A gearmotor of 182 g drives the hip of a hopping robot, and this part hangs it from a deck 26 mm wide whose underside is 16 mm above the output shaft's axis. Distances run along that axis from the leg's plane: the deck has 2.2 mm holes at 20 and 30 mm, each 10.3 mm either side; the gearbox's face comes at 47.2 mm, with a 12 × 6 mm boss round the shaft and six M3 threads, 3.5 mm deep, on a 31 mm circle centred 7 mm below the shaft, two of them level with its centre; a coupling 19 mm across turns between 17.5 and 34 mm and needs a key from below. The motor stalls at 2.4 N m, and two are needed a year.

Two flat faces at a right angle, one under the deck and one on the gearbox, are what a length of angle already has. I saw 36 mm from 40 × 30 × 4 mm aluminium 6061-T6 angle, then bore and drill it.

The 30 mm leg lies under the deck with four M2 threads. Stall tries to roll it off the deck's edge, and two screws then take 2400/(2 × 23.3) = 52 N each. The leg's underside is 12 mm above the shaft, so the coupling clears it by 2.5 mm, and the open side below lets the key in.

The 40 mm leg has a 12.1 mm bore that centres on the gearbox's boss. Four of the six gearbox screws are used; the seats of the two at the sides would run out of the 36 mm width. Seats 1 mm deep leave 3 mm under the heads, so M3 × 6 screws enter 3 mm of the 3.5 mm threads.

The model, in build123d:

```python
"""Motor bracket. A length of 40 x 30 x 4 angle, about its corner, where the deck's underside meets the gearbox's face.

It is drawn upside down: z runs down from the deck, and y from the gearbox's face toward the leg's plane.
"""

from math import cos, radians, sin, tan
from typing import NamedTuple
from build123d import *

PITCH = {1.6: 0.35, 2: 0.4, 2.5: 0.45, 3: 0.5, 4: 0.7, 5: 0.8, 10: 1.5}
DRILL_POINT = 118
HIP_FORK_TOP = 20
DECK_T = 4
DECK_Z = HIP_FORK_TOP - DECK_T
DECK_HOLE_X, BRACKET_SCREW_Y = 10.3, (20, 30)
BRACKET_W, BRACKET_L, BRACKET_H, BRACKET_T, BRACKET_Y = 36, 30, 40, 4, 17.2
MOTOR_Y = BRACKET_Y + BRACKET_L
MOTOR_OFFSET = 7
MOTOR_PCD = 31
BUSH_D = 12
GEARBOX_HOLES = [(MOTOR_PCD / 2 * cos(radians(a)), MOTOR_PCD / 2 * sin(radians(a)) - MOTOR_OFFSET) for a in (60, 120, 240, 300, 0, 180)]
MOTOR_HOLES = GEARBOX_HOLES[:4]     # those that the bracket uses
MOTOR_SCREW_SEAT = 1
Y = Vector(0, 1, 0)
Z = Vector(0, 0, 1)
BASE = (Align.CENTER, Align.CENTER, Align.MIN)


class Bore(NamedTuple):
    """A hole that is drilled, flat (flat-bottomed), tapped, reamed or bored; mouth is its 90 degree countersink, fine a fine pitch."""
    kind: str
    at: tuple
    along: Vector
    d: float
    depth: float
    blind: bool = False
    mouth: float = 0
    fine: float = 0

    @property
    def pitch(self):
        return self.fine or PITCH[self.d]

    @property
    def drill(self):
        """Diameter and depth of the drill; under a blind thread it goes two pitches further."""
        if self.kind != "tapped":
            return self.d, self.depth
        return round(self.d - self.pitch, 2), self.depth + 2 * self.pitch * self.blind


def point_of(d):
    return d / 2 / tan(radians(DRILL_POINT / 2))


def sink(bores):
    """Cuts the holes into the part that is being built."""
    for bore in bores:
        mouth, (d, depth) = Plane(bore.at, z_dir=bore.along), bore.drill
        with Locations(mouth):
            Cylinder(bore.d / 2, bore.depth, align=BASE, mode=Mode.SUBTRACT)
            if depth > bore.depth:
                Cylinder(d / 2, depth, align=BASE, mode=Mode.SUBTRACT)
            if bore.mouth:
                Cone(bore.mouth / 2, bore.d / 2, (bore.mouth - bore.d) / 2, align=BASE, mode=Mode.SUBTRACT)
        if bore.blind and bore.kind in ("drilled", "tapped"):
            with Locations(mouth.offset(depth)):
                Cone(d / 2, 0, point_of(d), align=BASE, mode=Mode.SUBTRACT)


BRACKET_SCREWS = [(side * DECK_HOLE_X, y) for y in BRACKET_SCREW_Y for side in (-1, 1)]
BRACKET_BORES = [Bore("bored", (0, BRACKET_T, DECK_Z), -Y, BUSH_D + 0.1, BRACKET_T, mouth=BUSH_D + 0.7),
                 *(Bore("drilled", (x, BRACKET_T, DECK_Z - z), -Y, 3.4, BRACKET_T) for x, z in MOTOR_HOLES),
                 *(Bore("flat", (x, BRACKET_T, DECK_Z - z), -Y, 6, MOTOR_SCREW_SEAT, True) for x, z in MOTOR_HOLES),
                 *(Bore("tapped", (x, MOTOR_Y - y, 0), Z, 2, BRACKET_T) for x, y in BRACKET_SCREWS)]

with BuildPart() as bracket:
    with BuildSketch(Plane.YZ):
        Rectangle(BRACKET_L, BRACKET_T, align=Align.MIN)
        Rectangle(BRACKET_T, BRACKET_H, align=Align.MIN)
    extrude(amount=BRACKET_W / 2, both=True)
    sink(BRACKET_BORES)

result = bracket.part
```
